Needed: 50,000 idler pulleys a year, each running on the flat back of an alternator belt. The belt is 17.8 mm wide, wanders 1 mm either way, pulls with up to 1,000 N and reaches 35 m/s; it needs at least 60 mm of diameter. The pulley turns on a bearing's outer ring, 40 mm across and 12 mm wide, centred on the belt, with 60 V flutes 0.4 mm deep in a 4 mm band round its middle. The bearing may turn at 12,000 rpm, and its seals, out to 34 mm across, must stay free. Measured from the belt's middle, a fixed shield 46 mm across stands in front, its back 8.3 mm away and sloping in to 7.4 mm at its edge; keep 0.5 mm clear of it. A fixed plate lies 19 mm behind; its bolt washers, 36.9 mm from the axis, must stay uncovered. It works in road water and grit at up to 100 °C.

A 70 mm diameter keeps the bearing at 9,550 rpm and the rim inside the bolt washers. The width of 22 mm, less 0.8 mm rounded edges, leaves 20.4 mm of straight face for the 19.8 mm that the belt covers.

I mould it in PA6-GF30 round the bearing itself. The nylon fills the flutes, so it stays keyed when heat makes it grow away from the steel. Lips that open to 36 mm overlap the ring by 2 mm and miss the seals. The hub's front corner is rounded 2.6 mm and passes the shield at 0.8 mm.

Rim, web and hub are 2.5 to 3 mm thick, to cool evenly. Thirty ribs a side, 1.2 mm at the root, brace the rim; the rear ones stand between the front ones to keep it round. A rear sleeve takes a disc gate, so no weld line forms in the hub. The belt face is skimmed after moulding, since draft would leave it a cone.

The model, in FreeCAD:

```python
"""Pulley. Rim, web, hub and ribs in one moulding; z = 0 is the middle of the belt face, +z the rear."""

from math import radians, sin, tan
import FreeCAD as App
import Part
from FreeCAD import Vector

BEARING_D = 40
BEARING_W = 12
FLUTES, FLUTE_DEPTH, KNURL_W = 60, 0.4, 4
PULLEY_D, PULLEY_W = 70, 22  # a plain cylinder, for the back of a PK belt of up to five ribs
RIM_WALL, RIM_EDGE = 2.5, 0.8
RIM_STEP, RIM_STEP_DEPTH = 0.4, 5
DRAFT = 1
WEB, WEB_ROOT = 2.5, 0.7
HUB_D, HUB_EDGE = 46, 2.6
LIP_D, LIP = 36, 1.3  # the lips that trap the outer ring
SLEEVE_D, SLEEVE_WALL = 36.2, 2  # the rear lip runs on as a sleeve, which takes the disc gate and shelters the seal
RIBS, RIB_ROOT, RIB_DRAFT = 30, 1.2, 0.6
RIB_TOE, RIB_SWEEP = 0.5, 2.5
RIB_DEPTHS = (2, 5.3, 6.2)  # of its edge below the rim's face: at the toe, the sweep and the hub

ORIGIN, AXIS = Vector(0, 0, 0), Vector(0, 0, 1)


def polygon(*points):
    """A face in the XZ plane, through the given points (x, z) or, with the corner rounded, (x, z, radius)."""
    corners = [Vector(x, 0, z) for x, z, *_ in points]
    stops = []
    for i, (x, z, *radius) in enumerate(points):
        corner = corners[i]
        if not radius:
            stops.append([corner])
            continue
        r = radius[0]
        back = (corners[i - 1] - corner).normalize()
        ahead = (corners[(i + 1) % len(corners)] - corner).normalize()
        half = back.getAngle(ahead) / 2
        middle = (back + ahead).normalize() * (r / sin(half) - r)
        reach = r / tan(half)
        stops.append([corner + back * reach, corner + middle, corner + ahead * reach])
    edges = []
    for i, stop in enumerate(stops):
        edges.append(Part.LineSegment(stops[i - 1][-1], stop[0]).toShape())
        if len(stop) == 3:
            edges.append(Part.Arc(*stop).toShape())
    return Part.Face(Part.Wire(edges))


def mirrored(*points):
    """The points on the other side of z = 0, in reverse order."""
    return [(x, -z, *radius) for x, z, *radius in reversed(points)]


def polar_array(shape, count, start=0):
    """Copies of the shape, evenly spaced about the z axis."""
    return [shape.rotated(ORIGIN, AXIS, start + i * 360 / count) for i in range(count)]


def knurl():
    """The V flutes round the outer ring, about its middle."""
    r, z = BEARING_D / 2, -KNURL_W / 2
    outline = Part.makePolygon([
        Vector(r + FLUTE_DEPTH, 0, z),
        Vector(r, FLUTE_DEPTH, z),
        Vector(r - FLUTE_DEPTH, 0, z),
        Vector(r, -FLUTE_DEPTH, z),
        Vector(r + FLUTE_DEPTH, 0, z),
    ])
    return polar_array(Part.Face(outline).extrude(Vector(0, 0, KNURL_W)), FLUTES)


face, web, ring = PULLEY_W / 2, WEB / 2, BEARING_W / 2
outside, inside, hub = PULLEY_D / 2, PULLEY_D / 2 - RIM_WALL, HUB_D / 2
step, lip, lean = face - RIM_STEP_DEPTH, ring + LIP, tan(radians(DRAFT))
ledge, mouth = inside - RIM_STEP_DEPTH * lean, SLEEVE_D / 2
hub_edge = (hub - (lip - web) * lean, lip, HUB_EDGE)
toe, sweep, heel = (face - depth for depth in RIB_DEPTHS)
rib_corner = (ledge - RIB_TOE, sweep, RIB_SWEEP)
web_roots = [(ledge - RIM_STEP - (step - web) * lean, web, WEB_ROOT), (hub, web, WEB_ROOT)]

rib_section = polygon(
    (hub - 1, web), (inside + 1, web), (inside + 1, toe), (inside - RIB_TOE, toe), rib_corner, (hub - 1, heel)
)
root = RIB_ROOT / 2
crest = root - (face - web) * tan(radians(RIB_DRAFT))
rib_end = -(inside + 2)  # the blade lies on the -x side, clear of the seam of the revolved section
rib_blade = Part.Face(Part.makePolygon([
    Vector(rib_end, -root, web),
    Vector(rib_end, root, web),
    Vector(rib_end, crest, face),
    Vector(rib_end, -crest, face),
    Vector(rib_end, -root, web),
])).extrude(Vector(inside - hub + 4, 0, 0))
rib = rib_section.revolve(ORIGIN, AXIS, 360).common(rib_blade).Solids[0]

rear = [
    (outside, face, RIM_EDGE), (inside, face), (ledge, step), (ledge - RIM_STEP, step),
    *web_roots, hub_edge, (LIP_D / 2 + LIP * lean, lip), (LIP_D / 2, ring), (BEARING_D / 2, ring),
]
section = polygon(*rear, *mirrored(*rear))
sleeve = polygon(
    (LIP_D / 2, ring), (mouth + SLEEVE_WALL + LIP, ring), (mouth + SLEEVE_WALL, face), (mouth, face)
)

pulley = section.revolve(ORIGIN, AXIS, 360).multiFuse([
    sleeve.revolve(ORIGIN, AXIS, 360),
    *knurl(),
    *polar_array(rib.mirror(ORIGIN, AXIS), RIBS),
    *polar_array(rib, RIBS, 180 / RIBS),  # the rear ribs stand between the front ones, to keep the rim round
]).removeSplitter()

result = pulley
Part.show(result)
```
